Where two rings of a loudspeaker cage cross there is an open square frame, and a loudspeaker has to sit in the middle of it. This part spans the opening and holds the loudspeaker.

- Frame: inner face 185.7 mm square, opening 160 mm square. M6 threads in that face at 86.5 mm to each side of the middle.
- Loudspeaker: about 1 kg, on two M6 screws 20 mm to each side of the middle, on the same line. They are put in from behind, through the frame's opening.
- The loudspeaker's rubber pad, 60 × 30 mm with its long side on that line, needs a flat seat 15 mm in front of the frame's inner face.
- As much of the opening as possible stays free for sound and cables.
- Anechoic room; four a year.

A flat bar across the opening is the least that does the job. It is 15 mm thick, which puts the rubber pad's seat where it is wanted with no packing.

The width is 40 mm: 5 mm more than the pad on each side, and three quarters of the opening stays free. The length is 185 mm, just inside the frame's edge.

Four holes of 6.6 mm lie on one line, at ±20 and ±86.5 mm. The outer two leave 2.7 mm of metal at the bar's ends, which is enough because the screws only clamp and a 1 kg loudspeaker loads them lightly.

6061-T6 flat bar is sawn and drilled in a jig, with no milling, then anodised.

CAD program (build123d, mm):

```python
"""Frame bridge."""

from build123d import *

BRIDGE_T, BRIDGE_W, BRIDGE_SCREW_X, BRIDGE_L = 15, 40, 86.5, 185
MOUNT_X = 20
CLEAR = {3: 3.4, 4: 4.5, 5: 5.5, 6: 6.6, 8: 9, 10: 11, 16: 18}
UP = (Align.CENTER, Align.CENTER, Align.MIN)

with BuildPart() as bridge:
    Box(BRIDGE_L, BRIDGE_W, BRIDGE_T, align=UP)
    with Locations(*[(x, 0) for x in (-BRIDGE_SCREW_X, -MOUNT_X, MOUNT_X, BRIDGE_SCREW_X)]):
        Hole(CLEAR[6] / 2)

result = bridge.part
```
